This is the foot of a robot hand's forearm, which locks onto a coupling already bolted to the arm. Heights count from the coupling's 63 mm face, angles from 0° with the supply plug at 90°. The coupling has a 36 mm boss, 9 high, with a V groove centred at 4; a 6 mm dowel, 3.3 high, 25 out at 270°; and four M6 heads, 10 wide and 6 high, at 45° on a 50 mm circle. Four posts tapped M3 end at height 11, at 45° on a 65 mm circle. A board with four 2.7 mm holes at 0° on a 48 mm circle lies at 13. A shell of 70.8 mm bore, lipped at -1, rises from below; at height 4.7 it has 5.3 mm holes at 20° and 160° and M2 ones at 65° and 115°. Its plug, 15 wide, reaches in to 28 mm, and wires run on to the centre. The joint takes 11 N m. We need 200 a year.

Nearly everything here is round, so I turn a 70.6 mm ring in 6061, mill its pockets from below and anodise it. The 36.04 mm bore slides over the boss with 0.04 mm of play, and a 1 mm rim drops round the coupling's face.

Two M5 threads run in radially at height 4.7, which is 0.7 above the groove's centre. Cone-point screws there press on the groove's upper flank and so draw the flange down onto its face. The dowel's hole stops it turning.

The bolt heads get 11 mm pockets, 6.5 deep. Slots 8 mm wide, open at the rim, let M3 screws reach the posts through a 2.7 mm floor. Standard M3 heads, 3 mm high, foul the bolt heads: they hang down to height 5.3 where the M6 heads rise to 6, and seen from above the two overlap by 0.25 mm, which can keep the flange off its face. So I fit four low-head screws, DIN 7984 M3 x 10, whose 2 mm heads end at 6.3, 0.3 mm above the bolt heads. The plug comes up with the shell, so its notch, 15.6 mm wide, goes right through; a 10 mm channel takes the wires inward. Four bosses, 2 mm high and tapped M2.5, hold the board off the top face.

The part in CadQuery (millimetres):

```python
"""Base flange. The coupling's face, from which the brief counts heights, is at z = 7."""

from math import cos, radians, sin, tan
import cadquery as cq

PITCH = {1.6: 0.35, 2: 0.4, 2.5: 0.45, 3: 0.5, 4: 0.7, 5: 0.8, 12: 1}
CLEAR = {1.6: 1.8, 2: 2.2, 2.5: 2.7, 3: 3.4, 4: 4.5, 5: 5.3, 6: 6.6, 12: 12.2}
HEAD = {1.6: 3, 2: 3.8, 2.5: 4.5, 3: 5.5, 4: 7, 6: 10}  # ISO 4762
LEAD_IN = 0.3
ISO_FACE_R = 31.5
ISO_CIRCLE_R = 25
ISO_DOWEL = 6
MOUNT_FOOT = 0.3
MOUNT_BORE_R = 13
LOCK_Z = 11.7
LOCK_ANGLES = (20, 160)
FLANGE_R, FLANGE_RIM_Z, FLANGE_Z, FLANGE_TOP, FLANGE_BORE_R = 35.3, 6, 7, 18, 18.02
BOLT_ROOM_Z, POST_SEAT_Z, POST_ROOM, MOUNT_DOWEL = 13.5, 15.3, 8, 10
SOCKET_BACK = 28
SOCKET_ROOM = 15.6
LEAD_WAY = 10
SHELL_SCREW_ANGLES = (65, 115)
BOARD_HOLE_R = 24
BOSS_D = 6
DRIVER_Z = 20
POST_R = 32.5


def polar(r, angle):
    return r * cos(radians(angle)), r * sin(radians(angle))


def ring(r, count, start=0):
    return [polar(r, start + 360 * k / count) for k in range(count)]


def revolved(profile):
    return cq.Workplane("XZ").polyline(profile).close().revolve(360, (0, 0, 0), (0, 1, 0))


def reamed(d, depth):
    """The room of a blind reamed hole, with its drill 0.5 deeper."""
    r, top, drill, end = d / 2, d / 2 + LEAD_IN, d / 2 - 0.1, -depth - 0.5
    return revolved([(0, 0), (top, 0), (r, -LEAD_IN), (r, -depth), (drill, -depth), (drill, end),
                     (0, end - drill * tan(radians(20)))])


def tapped(d, depth):
    """The room of a blind thread below z = 0, with its tap drill two pitches deeper."""
    r, core, end = d / 2, (d - PITCH[d]) / 2, depth + 2 * PITCH[d]
    return revolved([(0, 0), (r, 0), (r, -depth), (core, -depth), (core, -end), (0, -end)])


ARM_BOLTS, ARM_DOWEL, POSTS = ring(ISO_CIRCLE_R, 4, 45), (0, -ISO_CIRCLE_R), ring(POST_R, 4, 45)
FLANGE_RIM = [(FLANGE_R - 0.5, FLANGE_RIM_Z), (FLANGE_R, FLANGE_RIM_Z + 0.5), (FLANGE_R, FLANGE_TOP)]
FLANGE_INSIDE = [(ISO_FACE_R + 0.3, FLANGE_RIM_Z), (ISO_FACE_R + 0.3, FLANGE_Z), (FLANGE_BORE_R + 0.5, FLANGE_Z), (FLANGE_BORE_R, FLANGE_Z + 0.5),
                 (FLANGE_BORE_R, FLANGE_TOP)]
BOSS_TAP, SHELL_SCREW_TAP, FLANGE_DOWEL_DEPTH = 5.5, 6.5, MOUNT_FOOT + MOUNT_DOWEL + 0.7 - FLANGE_Z

flange = revolved(FLANGE_RIM + FLANGE_INSIDE[::-1])

bosses = (
    cq.Workplane("XY", origin=(0, 0, FLANGE_TOP))
    .pushPoints(ring(BOARD_HOLE_R, 4))
    .circle(BOSS_D / 2)
    .extrude(DRIVER_Z - FLANGE_TOP)
)
flange = flange.union(bosses)
for x, y in ring(BOARD_HOLE_R, 4):
    flange = flange.cut(tapped(2.5, BOSS_TAP).translate((x, y, DRIVER_Z)))

# room for the bolts' heads
flange = flange.cut(cq.Workplane("XY").pushPoints(ARM_BOLTS).circle(HEAD[6] / 2 + 0.5).extrude(BOLT_ROOM_Z))

# the seats of the posts' low-head screws, DIN 7984 M3 x 10, and the supply lead's way
seats = (
    cq.Workplane("XY")
    .polarArray(POST_R + POST_ROOM / 2, 45, 360, 4)
    .slot2D(2 * POST_ROOM, POST_ROOM)
    .extrude(POST_SEAT_Z)
)
lead_way = cq.Workplane("XY").box(LEAD_WAY, FLANGE_R, POST_SEAT_Z, centered=(True, False, False))
flange = flange.cut(seats).cut(lead_way)

# the socket comes up this notch with the shell
notch = (
    cq.Workplane("XY", origin=(0, SOCKET_BACK - 0.5 + SOCKET_ROOM / 2, 0))
    .box(SOCKET_ROOM, SOCKET_ROOM, FLANGE_TOP, centered=(True, True, False))
    .edges("|Z")
    .fillet(2.6)
)
flange = flange.cut(notch)

flange = flange.cut(cq.Workplane("XY").pushPoints(POSTS).circle(CLEAR[3] / 2).extrude(DRIVER_Z))

dowel_hole = reamed(ISO_DOWEL + 0.02, FLANGE_DOWEL_DEPTH).rotate((0, 0, 0), (1, 0, 0), 180)
flange = flange.cut(dowel_hole.translate((*ARM_DOWEL, FLANGE_Z)))

lock_hole = cq.Workplane("YZ", origin=(MOUNT_BORE_R, 0, LOCK_Z)).circle(5 / 2).extrude(FLANGE_R - MOUNT_BORE_R)
for angle in LOCK_ANGLES:
    flange = flange.cut(lock_hole.rotate((0, 0, 0), (0, 0, 1), angle))

shell_screw = tapped(2, SHELL_SCREW_TAP).rotate((0, 0, 0), (0, 1, 0), 90).translate((FLANGE_R, 0, LOCK_Z))
for angle in SHELL_SCREW_ANGLES:
    flange = flange.cut(shell_screw.rotate((0, 0, 0), (0, 0, 1), angle))

result = flange
```
